One part on a quadcopter's tail holds two antennas and the battery plug. Datum: centre line, x left, y aft, z = 0 on the tail plate's top, in mm.

- The tail plate ends at y = 108, with M3 threads at (±9.5, 101).
- Receiver antenna: a 4 mm bar lying on the plate across the aircraft at y = 92, with a 3.2 mm stem pointing forward. It must not turn.
- Video antenna socket: 6.35 thread, with a hexagon 8 across flats and 2 thick at its rear. Outer face centred at (0, 116, 12), pointing aft and 40° up. It must not turn.
- XT60 panel plug: face at (8, 94.5, 25.5), pointing aft; body 15.6 x 8, keyed by two cut corners; flange 34 x 12; M3 screws 25 apart. Bears 50 N in and out.
- Propeller tips sweep 76 mm around (±111.5, 96.5).
- Hexagon posts, 5.5 across flats, stand on the plate at (±23.5, 86). The top plate lies on them at z = 33 and reaches aft to y = 91.
- 500 a year, no tooling budget.

Three directions of mounting, hidden pockets and no tooling budget point to printing in nylon powder, PA12.

The foot is 4 mm thick and takes both M3 screws. An arch 4.4 mm wide and 4 mm high holds the receiver antenna down on the plate, and a forward notch keys its stem.

The plug sits in a 5 mm upright with a hole of the plug's own section, so it goes in one way round. Two 4 mm holes take threaded inserts. At 50 N the lever above the base is 19.9 mm. On a root 20 mm wide that gives 12 MPa, well within PA12. The weak place lies just below, where the antenna's arch leaves a neck 2.35 mm thick and 22 mm wide: when the plug is pulled out, the neck alone would see 52 MPa, more than the 48 MPa or so that PA12 bears. So the 2 mm rib behind the upright is needed. It is 13.5 mm deep at the root and by itself carries the pull at 16 MPa. The upright ends at x = 25, about 10 mm from the blade tips. Its front face passes the left post's corner by only 0.3 mm; with a flat of the post turned aft the gap is 0.75 mm.

Two gussets carry the sloping wall for the video antenna, with an 8.5 mm gap between them for its cable. A closed hexagon pocket, 8.2 mm across flats, stops the socket turning while its nut is tightened.

The part in OpenSCAD (millimetres):

```openscad
// Antenna holder. Clamps the dipole to the tail and carries the SMA socket and the battery plug; z = 0 is the tail plate's top.

$fn = 96;
eps = 0.01;

SIDES = [1, -1];  // left, right
M3_CLEAR = 3.2;
XT60_SIZE = [15.6, 16, 8];
XT60_KEY = 2.5;
XT60_FLANGE = [34, 2, 12];
XT60_SCREW_PITCH = 25;
XT60_X = 8;
XT60_Y = 94.5;
XT60_H = 25.5;
PLUG_WALL = 5;
PLUG_RIB = 2;
INSERT_D = 4;
DIPOLE_Y = 92;
DIPOLE_HUB_D = 4;
DIPOLE_STEM_D = 3.2;
HOLDER_W = 26;
HOLDER_T = 4;
HOLDER_SCREW = [9.5, 101];
HOLDER_WALL = 3;
HOLDER_NECK = 15;
HOLDER_GAP = 8.5;
SMA_Y = 116;
SMA_H = 12;
MAST_ANGLE = 40;
SMA_HOLE = 6.5;
SMA_AF = 8;
SMA_HEX_H = 2;
PRINT_PLAY = 0.2;

front = DIPOLE_Y - DIPOLE_HUB_D;
saddle = DIPOLE_HUB_D + 1.6;
knee = HOLDER_SCREW[1] + 5;
apron = HOLDER_NECK / 2;
// [y, z] of the wall's lower outer edge and of its inner face behind the socket
foot = [SMA_Y, SMA_H] + apron * [sin(MAST_ANGLE), -cos(MAST_ANGLE)];
crown = [SMA_Y, SMA_H] - HOLDER_WALL * [cos(MAST_ANGLE), sin(MAST_ANGLE)];
wing = XT60_FLANGE[0] / 2;
brow = XT60_FLANGE[2] / 2 + 0.5;

function unit(v) = v / norm(v);

// The points of a convex corner at p, between a and b, counterclockwise.
function corner(a, p, b, r, steps = 24) =
    let (
        u = unit(a - p),
        v = unit(b - p),
        angle = acos(u * v),
        c = p + unit(u + v) * r / sin(angle / 2),
        d = p + u * r / tan(angle / 2) - c,
        start = atan2(d[1], d[0])
    )
    [for (i = [0:steps]) let (t = start + (180 - angle) * i / steps) c + r * [cos(t), sin(t)]];

function xy(row) = [row[0], row[1]];

// A convex face through counterclockwise rows of [x, y, corner radius].
module rounded(rows) {
    n = len(rows);
    polygon([
        for (i = [0:n - 1])
            each rows[i][2] == 0
                ? [xy(rows[i])]
                : corner(xy(rows[(i + n - 1) % n]), xy(rows[i]), xy(rows[(i + 1) % n]), rows[i][2])
    ]);
}

// The outline that is symmetric about x = 0, from one half.
function whole(half) = concat(
    half,
    [for (i = [len(half) - 1:-1:0]) [-half[i][0], half[i][1], half[i][2]]]
);

// The XT60's key: the chamfered side, toward +x, is minus.
module xt60_section(play = 0) {
    w = XT60_SIZE[0] / 2 + play;
    h = XT60_SIZE[2] / 2 + play;
    rounded([
        [-w, -h, 0.5], [w - XT60_KEY, -h, 0.5], [w, XT60_KEY - h, 0.5],
        [w, h - XT60_KEY, 0.5], [w - XT60_KEY, h, 0.5], [-w, h, 0.5]
    ]);
}

// aft face of the holder's upright, looking into it
module on_plug_panel() {
    translate([XT60_X, XT60_Y, XT60_H]) rotate([90, 0, 0]) children();
}

// outer face of the holder's wall
module on_mast() {
    translate([0, SMA_Y, SMA_H]) rotate([MAST_ANGLE - 90, 0, 0]) children();
}

// A [y, z] profile, extruded from x over the given width.
module side_profile(x, width) {
    translate([x, 0, 0]) rotate([90, 0, 90]) linear_extrude(width) children();
}

module base() {
    difference() {
        union() {
            linear_extrude(HOLDER_T)
                rounded(whole([
                    [HOLDER_W / 2, front, 2],
                    [HOLDER_W / 2, knee, 3],
                    [HOLDER_NECK / 2, knee + 4, 0]
                ]));
            translate([-(HOLDER_W - 4) / 2, front, 0])
                cube([HOLDER_W - 4, 2 * DIPOLE_HUB_D, saddle]);
            side_profile(-HOLDER_NECK / 2, HOLDER_NECK)
                polygon([[knee, 0], [foot[0] - 3, 0], foot, [SMA_Y, SMA_H], crown, [knee, HOLDER_T]]);
        }
        // leaves two gussets
        translate([-HOLDER_GAP / 2, HOLDER_SCREW[1] - 2, -eps])
            cube([HOLDER_GAP, 30, 30 + eps]);
    }
}

module mast_wall() {
    on_mast()
        translate([0, 0, -HOLDER_WALL - SMA_HEX_H])
            linear_extrude(HOLDER_WALL + SMA_HEX_H) {
                circle(HOLDER_NECK / 2);
                translate([-HOLDER_NECK / 2, 0]) square([HOLDER_NECK, apron]);
            }
}

module plug_panel() {
    root = HOLDER_W / 2 - 2 - XT60_X;
    on_plug_panel()
        linear_extrude(PLUG_WALL)
            difference() {
                // sinks into the saddle by eps
                rounded([
                    [-wing, saddle - XT60_H - eps, 0],
                    [root - 2 * eps, saddle - XT60_H - eps, 0],
                    [wing, -brow, 4],
                    [wing, brow, 4],
                    [-wing, brow, 4]
                ]);
                xt60_section(PRINT_PLAY);
                for (s = SIDES)
                    translate([s * XT60_SCREW_PITCH / 2, 0]) circle(INSERT_D / 2);
            }
}

// braces the upright against the plug's push and pull
module plug_rib() {
    side_profile(HOLDER_GAP / 2, PLUG_RIB)
        polygon([
            [XT60_Y - eps, HOLDER_T - eps],
            [knee, HOLDER_T - eps],
            crown - [0, eps],
            crown,
            [XT60_Y - eps, XT60_H - brow]
        ]);
}

difference() {
    union() {
        base();
        mast_wall();
        plug_panel();
        plug_rib();
    }

    on_mast() {
        // keeps the socket from turning
        translate([0, 0, -HOLDER_WALL - SMA_HEX_H - eps])
            rotate(30)
                cylinder(r = (SMA_AF + PRINT_PLAY) / 2 / cos(30), h = SMA_HEX_H + eps, $fn = 6);
        translate([0, 0, -HOLDER_WALL - eps])
            cylinder(d = SMA_HOLE, h = HOLDER_WALL + 2 * eps);
    }

    // dipole slot, its crest eps below the plate's top
    side_profile(-HOLDER_W, 2 * HOLDER_W)
        hull()
            for (s = SIDES)
                translate([DIPOLE_Y, s * (DIPOLE_HUB_D - (DIPOLE_HUB_D + 0.4) / 2 - eps)])
                    circle(d = DIPOLE_HUB_D + 0.4);

    for (s = SIDES)
        translate([s * HOLDER_SCREW[0], HOLDER_SCREW[1], -eps])
            cylinder(r = M3_CLEAR / 2 + 0.1, h = HOLDER_T + 2 * eps);

    // keys the dipole by its stem
    translate([-(DIPOLE_STEM_D + 0.4) / 2, DIPOLE_Y - 2 * DIPOLE_HUB_D, -eps])
        cube([DIPOLE_STEM_D + 0.4, 2 * DIPOLE_HUB_D, DIPOLE_HUB_D - 0.3 + eps]);
}
```
